- A person beside a robot presses this to pause it, with a finger or the flat of a hand, anywhere on its face.
- Datum: a fixed ledge below it, from Ø41 to Ø52; plus is outward.
- Over the ledge is a Ø52 pocket, closed at 3.2 by a bezel of Ø47.4 bore. The bezel's top is at 6.7.
- In the middle, a switch's stem ends at 0.2 and clicks after 0.2 of travel. Its board must not take a hard push.
- A soft foam ring, 2 thick when free, lies on the ledge, Ø44.6 to Ø48.6. It seals at 25% squeeze and returns the button.
- Splash, and skin oil.
- One per robot: 300 a year.

A hard push must end on the ledge and not on the switch. The button's core is Ø44 and hangs 0.85 above the ledge, which it overlaps by 1.5 all round. The switch clicks after 0.35: 0.15 of free play and 0.2 of its own travel. Its board still has to give by up to 0.5 before the button lands.

Pressed at the rim, the button tilts, and its middle sinks 0.85 × 25.5 / (25.5 + 22) = 0.46 before the core lands. So it clicks there too.

A Ø51 brim under the bezel keeps the button in, and its underside at 1.5 squeezes the foam from 2 to 1.5. The face is Ø47, with 0.2 of play in the bezel, and ends 0.3 below its top. A Ø6 pip meets the switch.

I turn it from black acetal bar. It slides dry in the bezel, and 300 a year would not repay a mould.

CAD program (build123d, mm):

```python
"""Pause button. z points outward, and the ledge that the brief measures from lies at z = 55.8."""

import math
from types import SimpleNamespace
from build123d import *

PILOT = 0.01
RACE_FIT = 0.005
LEAD = 0.5  # lead-in chamfer
BAND = 0.5
WASHER = 0.5  # sealing washer under a cap screw
LARGE = SimpleNamespace(
    name="Large",
    r=74.5, mouth=-85.5, top=70.5, port=84, blend=6,
    barrel=[(74.5, -85.5), (74.6, -70), (75.3, -50), (76.6, -25), (77.6, 5), (77.2, 36), (76.2, 60), (75.1, 97.5)],
    crown=97.5, cap_round=7, dish_r=58, dish=2.5, cap_screw=(4, 12), cap_boss=4.5, cap_circle=67.5, cap_bore=7.5,
    ring_end=-96.5, ring=10.5, band=10, port_ring=6,
    # Spigots, and all that the shells hide
    spigot_r=65, spigot_play=0.04, spigot_bore=58, spigot=10.3, port_bore=58, ring_screw=(4, 16), ring_screws=32, dowel=(3, 10), dowel_circle=61.2, dowel_out=4.5, link_seal=(127, 1.5), seal_corner=1.8,
    mouth_r=71.5, mouth_deep=8, room_r=71, port_room=66, rim_r=63.5, rim=52, cap_room=70.3, roof=92.5, boss_r=5.5, cap_seal=(143, 1.5), seal_groove=(2, 1.15),
    gear_r=71, gear=-79, spline_r=55, pilot_r=44, pilot=3, race=-58, hat=-36, brim=4, register=2.5, seal_wide=8, cam_r=40, cam=-75, web=-66, coupling=-60,
    gear_screw=(5, 40), gear_circle=66, out_screw=(5, 16), out_circle=50, wave_screw=(4, 12), wave_circle=24.5,
    plate=-32, seat=-27, ledge=-10.5, case_r=60, nose_r=30, nose=-45, plate_pilot=3,
    stator_r=57.5, air_r=35, stack=(-19, 7), winding=6, slots=18, poles=20, rotor_bore=19,
    flange_r=29, flange=8, shaft_bore=14, shaft_end=35, tube_r=13, tube_bore=10.5,
    front_seal=(42, 50, 4), front_bearing=(40, 52, 7), front_at=-38, rear_bearing=(35, 47, 7), rear_at=14,
    tube_seal=(26, 34, 4), tube_bearing=(25, 32, 4), spring=1,
    floor=24, well_r=49.5, wall_r=56, cover_r=57.5, cover=40, skirt_r=33, post_circle=52.5, post=(3, 18), cover_dowel_d=3,
    disc_r=32.5, disc=25, star=28.5, star_thick=2, star_bore=28.5, root_r=33, tip_r=40.5, tooth=5,
    slip_screw=(3, 12), slip_circle=25, slip_spring=(63, 54, 3.2), spring_free=9.8, spring_strip=0.5, spring_turns=3, slip_thick=1.5, slip_force=205,
    hub_r=21, code_r=27, code_bore=20, code=44, code_thick=3, code_screws={"motor": (2, 6), "output": (2, 10)},
    pin_d=5, pin_circle=38.5, bush=(8, 12), stroke=3, coil_r=8, coil=24, knob=(12, 3), knob_room=6, lead_circle=45, lead_d=6, wire_d=2.5,
    board_r=61, board_hole=11, riser=(60.2, 63.4), risers=(-2.85, 2.85, 11), port_notch=(46, 19.5), loop=47,
    bus_plug=(34, 12.2, 13.5), bus_columns=(-2.85, 2.85), bus_rows=(3.9, 9.6), bus_mouth=12, port_plug=(47, 0, 0), port_signal=40, motor_plug=(34, 17.9, 13.5),
    bus_holes=[(-19.3, 0, 3), *[(x, y, 1.8) for x in (-26.6, -32.1) for y in (-2.85, 2.85)]],
    motor_holes=[(-19.3, -5.7, 3), (-19.3, 5.7, 3), *[(x, y, 1.8) for x in (-26.6, -32.1) for y in (-5.7, 0, 5.7)]],
    ratio=121, rated=281, peak=459, speed=120)  # the reducer's limits, on average over a cycle and at each start; the motor could hold 4 N m x 121 x 0.75 = 363
SMALL = SimpleNamespace(
    name="Small",
    r=45, mouth=-55, top=40.5, port=51.5, blend=4,
    barrel=[(45, -55), (45.1, -44), (45.7, -28), (46.6, 0), (46.4, 18), (45.9, 34), (45.1, 61)],
    crown=61, cap_round=5, dish_r=30.5, dish=2, cap_screw=(3, 8), cap_boss=2, cap_circle=38.5, cap_bore=6,
    ring_end=-63.5, ring=8, band=7.5, port_ring=2.5,
    # Spigots, and all that the shells hide
    spigot_r=39.5, spigot_play=0.03, spigot_bore=34.5, spigot=7.8, port_bore=31, ring_screw=(3, 10), ring_screws=16, dowel=(2, 8), dowel_circle=37, dowel_out=2.4, link_seal=(77, 1), seal_corner=1.15,
    mouth_r=42.5, mouth_deep=4.5, room_r=41.5, port_room=39.5, rim_r=35.5, rim=28, cap_room=41, roof=57, boss_r=4.5, cap_seal=(84, 1), seal_groove=(1.5, 0.75),
    gear_r=40, gear=-51, spline_r=30, pilot_r=23, pilot=2, race=-40, hat=-25, brim=3, register=2, seal_wide=6, cam_r=20.5, cam=-48.5, web=-44, coupling=-40,
    gear_screw=(3, 25), gear_circle=37, out_screw=(3, 10), out_circle=27, wave_screw=(2.5, 8), wave_circle=14,
    plate=-22.5, seat=-20, ledge=-10, case_r=33, nose_r=18.5, nose=-33.5, plate_pilot=2,
    stator_r=30, air_r=18.5, stack=(-15, -1), winding=4, slots=12, poles=14, rotor_bore=9.5,
    flange_r=17, flange=5, shaft_bore=7, shaft_end=17, tube_r=6.5, tube_bore=5,
    front_seal=(22, 30, 4), front_bearing=(20, 32, 7), front_at=-28, rear_bearing=(17, 26, 5), rear_at=4,
    tube_seal=(13, 19, 3), tube_bearing=(12, 18, 4), spring=0.8,
    floor=11, well_r=27.5, wall_r=32.75, cover_r=33, cover=20, skirt_r=18.3, post_circle=30, post=(2.5, 12), cover_dowel_d=2.5,
    disc_r=18, disc=11.5, star=13, star_thick=1.5, star_bore=15.5, root_r=18.5, tip_r=22.9, tooth=3,
    slip_screw=(2, 6), slip_circle=13.5, slip_spring=(35, 29.5, 1.5), spring_free=5.2, spring_strip=0.35, spring_turns=2, slip_thick=1, slip_force=60,
    hub_r=11, code_r=14, code_bore=10.5, code=23.5, code_thick=2.5, code_screws={"motor": (1.6, 3), "output": (1.6, 8)},
    pin_d=3, pin_circle=22.2, bush=(6, 8), stroke=2, coil_r=6, coil=18, knob=(8, 2), knob_room=4, lead_circle=25, lead_d=3, wire_d=1.6,
    board_r=34.5, board_hole=6.5, riser=(33.3, 36.9), risers=(1.6, 3.3, 5, 7), port_notch=(24.5, 15.5), loop=27,
    bus_plug=(19.8, 12.7, 8), bus_columns=(-3, 0, 3), bus_rows=(2.3, 5.3), bus_mouth=6.5, port_plug=(19.5, -3.2, 90), port_signal=14.5, motor_plug=(17, 12.7, 5.6),
    bus_holes=[(-11.7, 0, 3)], motor_holes=[(-11.65, 0, 3)],
    ratio=101, rated=45, peak=70, speed=180)  # rated: 0.6 N m x 101 x 0.75; the peak is the reducer's limit
SEAM_SLANT = 8  # the seam under a cap rises toward the port
GEAR_SCREWS = 12
OUT_SCREWS = 16
WAVE_SCREWS = 4
COVER_THICK = 3
BOARD_THICK = 1.6
READER_THICK = 2
READER_GAP = 0.5
POST_ANGLE, BRAKE_ANGLE, MOTOR_ANGLE, CODE_ANGLE, DOWEL_ANGLE = 60, 120, 225, 40, 90
FOOT = 2
LINING = 0.5
HEAT_CIRCLE = 44.5
HEAT_ANGLE = -38
HEAT_FLOOR = 5
HEAT_GAP = 0.75
FUSE_AT = (-33.6, 11)
BUNDLE_WIDE, WIRE_GAP = 7, 0.1  # the harness lies in two layers, with the control cable at their side
for s in (LARGE, SMALL):
    s.band_r = s.r - BAND
    s.ring_top = s.ring_end + s.ring
    s.dowel_in = s.dowel[1] - s.dowel_out
    s.cover_dowel = (s.cover_dowel_d, s.dowel[1])
    s.flange_out = s.gear_r - 0.25
    s.deck = s.cover + COVER_THICK
    s.code_top = s.code + s.code_thick
    s.reader = s.code_top + READER_GAP
    s.tube_end = s.reader + READER_THICK + READER_GAP + s.code_thick
    s.board = s.deck + s.post[1]
    s.board_top = s.board + BOARD_THICK
    s.rear_top = s.rear_at + s.rear_bearing[2]
    s.cap_r, s.skirt = s.barrel[-1][0], s.barrel[-2]
    s.seal_r = sum(s.cap_seal) / 2
    s.star_top = s.star + s.star_thick
    s.slip_seat = s.star_top + LINING
    s.spring_seat = s.slip_seat + s.slip_thick
    s.spring_top = s.spring_seat + s.slip_spring[2]
    s.bundle = (2 * (s.wire_d + WIRE_GAP), BUNDLE_WIDE)
    s.guide = s.deck - s.bush[1]
    s.foot_circle = s.skirt_r + 3
    s.coil_feet = s.coil_r + 2.5
BUTTON_R = 23.5
BEZEL_SEAT = 59
LAMP_BOARD = 53.5
SWITCH_HIGH = 2.5
SWITCH_GAP = 0.15
BUTTON_STOP = 0.85
LEDGE = 55.8
BRIM = 57.3


def polar(r, angle, z=0):
    return Vector(r * math.cos(math.radians(angle)), r * math.sin(math.radians(angle)), z)


def circle_of(count, r, z, start=0, down=False):
    """Places on a bolt circle. Their z points out of the work, as a screw's does."""
    return [Pos(polar(r, start + 360 * k / count, z)) * Rot(180 * down, 0, 0) for k in range(count)]


def radial(r, z, angle):
    return Rot(0, 0, angle) * Pos(r, 0, z) * Rot(0, 90, 0)


def path(points):
    """An outline with its corners rounded: (radius, z, arc), where arc leads to that point and is positive to the left."""
    out = [(*points[0][:2], 0)]
    for before, corner, after in zip(points, points[1:], points[2:]):
        if len(corner) == 2:
            out.append((*corner, 0))
            continue
        at = Vector(corner[:2])
        a, b = (at - Vector(before[:2])).normalized(), (Vector(after[:2]) - at).normalized()
        turn = math.atan2(a.cross(b).Z, a.dot(b))
        back = corner[2] * math.tan(abs(turn) / 2)
        out += [(*tuple(at - a * back)[:2], 0), (*tuple(at + b * back)[:2], math.copysign(corner[2], turn))]
    return [*out, (*points[-1][:2], 0)]


def section(outside, inside=()):
    """The half section between two outlines, both given from below upward."""
    points = path([*outside, *inside[::-1], outside[0]])
    with BuildSketch(Plane.XZ) as sketch:
        with BuildLine():
            for a, b in zip(points, points[1:]):
                if math.dist(a[:2], b[:2]) > 1e-6:
                    RadiusArc(a[:2], b[:2], -b[2]) if b[2] else Line(a[:2], b[:2])
        make_face()
    return sketch.sketch


def drill(kinds):
    """Cuts the holes from the part that is being built."""
    for h in kinds:
        r, over = h.d / 2, 0.05
        wall = [(h.tap / 2, -h.thread), (h.tap / 2, over)] if h.tap else [(r, r - h.sink / 2), (h.sink / 2 + over, over)] if h.sink else [(r, over)]
        point = 0 if h.through or h.flat else 0.3 * h.d
        foot = [] if h.tap and h.through else [(r, -h.depth), (r, -h.thread)] if h.tap else [(r, -h.depth)]
        bit = Solid.revolve(section([(0, -h.depth - point), *foot, *wall, (0, over)]).face(), 360, Axis.Z)
        add([place * bit for place in h.places], mode=Mode.SUBTRACT)


def port_frame(s):
    return Location(Plane((s.port, 0, 0), x_dir=(0, 0, 1), z_dir=(1, 0, 0)))


def seam_frame(s):
    return Pos(0, 0, s.top) * Rot(0, -SEAM_SLANT, 0)


def cap_places(s, lift):
    """The three cap screws, each so far above the seam."""
    return [Pos(0, 0, p.position.X * math.tan(math.radians(SEAM_SLANT))) * p for p in circle_of(3, s.cap_circle, s.top + lift)]


def case_dowel(s):
    return Pos(polar(s.gear_circle, 180, s.seat)) * Rot(180, 0, 0)


def gear_places(s, z, down=True):
    return circle_of(GEAR_SCREWS, s.gear_circle, z, 180 / GEAR_SCREWS, down)


def out_places(s, z):
    return circle_of(OUT_SCREWS, s.out_circle, z, 180 / OUT_SCREWS, down=True)


def post_places(s, z):
    return circle_of(3, s.post_circle, z, POST_ANGLE)


def cover_dowel(s, z):
    return circle_of(1, s.post_circle, z, DOWEL_ANGLE)


def wave_places(s, z):
    return circle_of(WAVE_SCREWS, s.wave_circle, z, down=True)


def slip_places(s, z):
    return circle_of(3, s.slip_circle, z)


def coil_frame(s, z):
    return Rot(0, 0, BRAKE_ANGLE) * Pos(s.pin_circle, 0, z)


def fine_places(s, z):
    """Two screws for the solenoid and two for the encoder's head."""
    return [coil_frame(s, z) * Pos(0, side * s.coil_feet, 0) for side in (1, -1)] + circle_of(2, s.foot_circle, z)


def heat_place(z):
    return Pos(polar(HEAT_CIRCLE, HEAT_ANGLE, z))


HEAT_HIGH = LARGE.post[1] - HEAT_GAP


def plugs(s):
    """Each plug on a drive board: the middle of its mouth, with x the way its cable leaves. Each has room in front to be drawn out."""
    at = lambda point, angle: Pos(point.X, point.Y, 0) * Rot(0, 0, angle)
    return {"bore": at(Vector(-s.bus_mouth, 0), 0),
            "port": at(Vector(s.port_plug[:2]), s.port_plug[2]),
            "bore control": at(Vector(1, s.bus_mouth + 1.5), -90),
            "port control": at(Vector(s.port_signal, s.risers[-1]), 0),
            "motor": at(polar(s.lead_circle, MOTOR_ANGLE) + Vector(3.2 * s.lead_d, 0), 180),
            "brake": at(polar(s.pin_circle, BRAKE_ANGLE) + Vector(s.coil_r + 6, 0), 180),
            "encoder": at(polar(s.loop - 0.5, CODE_ANGLE), CODE_ANGLE),
            "lamp": at(Vector(1, 27.5), 180)}


BUTTON_FOOT, BUTTON_CORE = LAMP_BOARD + SWITCH_HIGH + SWITCH_GAP, BUTTON_R - 1.5
BUTTON_OUTSIDE = [(3, BUTTON_FOOT), (3, LEDGE + BUTTON_STOP), (BUTTON_CORE, LEDGE + BUTTON_STOP), (BUTTON_CORE, BRIM), (BUTTON_R + 2, BRIM), (BUTTON_R + 2, BEZEL_SEAT), (BUTTON_R, BEZEL_SEAT),
                  (BUTTON_R, SMALL.crown + 0.7), (BUTTON_R - LEAD, SMALL.crown + 1.2)]


def code_seats(s):
    """Each code ring is clamped by a set screw, reached through the side port: the radius of its seat, and the screw's height."""
    return {"motor": (s.code_bore - PILOT, s.code + s.code_thick / 2), "output": (s.tube_bearing[0] / 2 + RACE_FIT, s.tube_end - s.code_thick / 2)}


def seats(s):
    """For each kind of piece in a module: what carries it, and its places in the module's frame."""
    here, lift = [Location()], lambda z: [Pos(0, 0, z)]
    socket = lambda *names: [Pos(0, 0, s.board_top) * plugs(s)[name] for name in names]
    tube_bearing = lift(s.code_top - s.tube_bearing[2])
    clamp = {which: [radial(seat + s.code_screws[which][1], z, 0)] for which, (seat, z) in code_seats(s).items()}
    large_only = {"heat block": [heat_place(s.deck)], "heat screw": [heat_place(s.deck + HEAT_FLOOR)], "heat pad": [heat_place(s.deck + HEAT_HIGH)], "fuse holder": [Pos(*FUSE_AT, s.board_top)]}
    return {
        "shell": {"housing": here, "port ring": [port_frame(s)], "casing dowel": [case_dowel(s) * Pos(0, 0, -s.dowel_in)], "motor casing": here, "stator": here, "wave spring": lift(s.rear_top),
                  "front plate": here, "shaft seal": lift(s.front_at - s.front_seal[2] - 0.3), "front bearing outer": lift(s.front_at), "rear bearing outer": lift(s.rear_at),
                  "flexspline": here, "output bearing outer": here, "reducer screw": gear_places(s, s.race),
                  "seam seal": [Pos(0, 0, s.mouth + s.mouth_deep + LEAD + s.seal_wide) * Rot(180, 0, 0)],
                  "cover dowel": cover_dowel(s, s.cover - s.dowel_in), "brake cover": here, "pin bush": [coil_frame(s, 0)], "lead bush": [Pos(polar(s.lead_circle, MOTOR_ANGLE))],
                  "solenoid": [coil_frame(s, s.deck)], "encoder head": here, "foot screw": fine_places(s, s.deck + FOOT),
                  "standoff": post_places(s, s.deck), "drive board": lift(s.board), "harness grommet": lift(s.board), "board screw": post_places(s, s.board_top),
                  "bus plug": socket("bore", "port"), "control plug": socket("bore control", "port control"),
                  "motor plug": socket("motor"), "brake plug": socket("brake"), "encoder plug": socket("encoder"),
                  "cap seal": [seam_frame(s) * Pos(0, 0, -s.seal_groove[1] / 2)], "cap washer": cap_places(s, s.cap_boss), "cap screw": cap_places(s, s.cap_boss + WASHER),
                  **(large_only if s is LARGE else {})},
        "rotor": {"motor shaft": here, "rotor": here, "front bearing inner": lift(s.front_at), "rear bearing inner": lift(s.rear_at), "tube seal": lift(s.web + LEAD),
                  "wave generator": here, "wave screw": wave_places(s, s.web), "brake hub": here, "brake star": lift(s.star), "brake lining": lift(s.star - LINING) + lift(s.star_top),
                  "slip plate": lift(s.slip_seat) + lift(s.spring_top), "slip spring": lift(s.spring_seat), "slip screw": slip_places(s, s.spring_top + s.slip_thick),
                  "motor code ring": here, "motor code screw": clamp["motor"], "tube bearing outer": tube_bearing},
        "output": {"output bearing inner": here, "circular spline": here, "output hub": here, "hub screw": out_places(s, s.ring_top)},
        "tube": {"cable tube": here, "tube bearing inner": tube_bearing, "output code ring": here, "output code screw": clamp["output"]},
        "pin": {"brake pin": [coil_frame(s, s.deck)]}}


for s in (LARGE, SMALL):
    s.seats = {kind: (carrier, places) for carrier, kinds in seats(s).items() for kind, places in kinds.items()}
    s.seam_seal = (2 * s.spline_r, 2 * s.gear_r, s.seal_wide)  # behind the seam's gap; its lip runs on the reducer's hardened output ring
    s.board_screw = (s.post[0], 6)
outside = BUTTON_OUTSIDE
inside = [(0, BUTTON_FOOT), (0, BUTTON_OUTSIDE[-1][1])]
kinds = ()

with BuildPart() as part:
    revolve(section(outside, inside), Axis.Z)
    drill(kinds)

result = part.part
```
